A lifting carriage runs on rollers inside two upright steel channels. Chains set its normal travel. If they are badly adjusted, a solid stop must catch a roller at each end of each channel.

- The channel's web is 10 mm thick and its outside can be reached with tools. The track between the flanges is 60 wide and 20 deep.
- The roller is 59.5 in diameter. Its tread lies between 7 and 22.5 mm from the web's inner face.
- A plastic pad on the roller's axis, 18 in diameter, slides close to the web.
- The roller's rim must strike first, never the pad.
- Load: up to 2 kN on each stop along the channel, seldom.
- The carriage enters the channels from below, so the lower stops are fitted after it.
- 240 a year; greasy surroundings.

A plain block is enough: S355 flat bar, sawn to 40 x 16 x 16, drilled, tumbled and blackened. It stands 16 off the web, so it overlaps the roller's tread by 9 mm. The rim meets its flat face on the centre line while the 18 mm pad is still almost 21 mm away.

Two M6 threads run right through the block, 22 apart, and the screws come through the web from outside. The lower stops can thus go in after the carriage. Two screws also keep the block square to the track.

The roller pushes about 11.5 mm from the web. The block tries to tip over its edge, 8 from the screws, and pulls them with 2000 x 11.5 / 8 = 2.9 kN, or 1.4 kN each. That is little for an M6. At 40 wide it leaves 10 to each flange, so it needs no fitting to the track.

The part in CadQuery (millimetres):

```python
"""End stop. The origin is the block's middle; x runs across the track, y square to the web and z along the channel."""

import cadquery as cq

SIDES = (-1, 1)  # toward either flange
END_STOP = (40, 16, 16)
END_STOP_SCREW = 11

stop = (
    cq.Workplane("XZ")
    .pushPoints([(s * END_STOP_SCREW, 0) for s in SIDES])
    .circle(6 / 2)
    .extrude(END_STOP[1], both=True)
)
stop = cq.Workplane("XY").box(*END_STOP).cut(stop)

result = stop
```
